- Horizontal guide at the top of a leg trainer's stem. The handlebar and display slide out of it toward the child.
- Datum: the elbow, where its axis meets the stem's; positive toward the child.
- The stem is a flat oval tube, 70 x 25 x 2 mm, rising at 59 degrees to the horizontal, and is welded on.
- The slide is a flat oval of 65 x 20 mm with a travel of 60 mm. Its rear end moves from 8 to 68. A 0.4 mm liner lies round it, with 0.1 mm of play a side; the liner's two 6 mm ears stand at 64, 4.4 mm either side of the middle of the underside.
- An M8 knob screw enters from below at 93 and draws the slide down. A 36 mm plate is welded under it.
- A 4 mm cable passes through.
- 150 N down on the handlebar, up to 390 from the datum.
- 600 pieces yearly.

The slide with its liner and play needs an inside of 66 x 21 mm. With a 2 mm wall this is 70 x 25, the stem's own section, so one tube size serves both and the elbow is a plain mitre. The rear end is sawn at 29.5 degrees for it.

The length of 135 mm leaves 67 mm of the slide inside at full reach. The knob, at 93, then still bears on the slide.

Strength isn't critical. At the ear holes the handlebar's load and the weight of the parts out there give about 54 N m over 2.2 cm³, or 25 MPa in S355.

All holes are in the underside, out of the child's sight: one of 9 mm that clears the M8 screw, and two of 6.5 mm in which the liner's ears catch. The thread isn't in this wall, which would be too thin for it. Chrome plating follows the welding.

CAD program (CadQuery, mm):

```python
"""Stem head."""

import math
import cadquery as cq

CLEARANCE = {3: 3.4, 4: 4.5, 5: 5.5, 6: 6.6, 8: 9}
STEM = (70, 25, 2)
LINER_T = 0.4
LINER_SEAM = 10
LINER_INSET = 0.5
EAR_HOLE = 6.5
EAR_ASIDE = LINER_SEAM / 2 - 1.5 * LINER_T
LEAN = 59
HEAD_LENGTH = 135
HEAD_LOCK = 93
HEAD_LINER = (55, HEAD_LENGTH - LINER_INSET, 64)

MITRE = LEAN / 2

width, height, wall = STEM
drop = height * math.tan(math.radians(MITRE))

# Everything below the mitre plane
below = (
    cq.Workplane("YZ")
    .polyline([(-height, drop), (height, -drop), (height, -2 * height), (-height, -2 * height)])
    .close()
    .extrude(width, both=True)
)

# The tube's front face
front = cq.Workplane("XZ", origin=(0, -height / 2, 0))

tube = (
    cq.Workplane("XY", origin=(0, 0, -height))
    .slot2D(width, height)
    .slot2D(width - 2 * wall, height - 2 * wall)
    .extrude(HEAD_LENGTH + height)
    .cut(below)
    .copyWorkplane(front)
    .pushPoints([(0, HEAD_LOCK)])
    .hole(CLEARANCE[8], 5)
    .copyWorkplane(front)
    .pushPoints([(s * EAR_ASIDE, HEAD_LINER[2]) for s in (-1, 1)])
    .hole(EAR_HOLE, 5)
)

result = tube
```
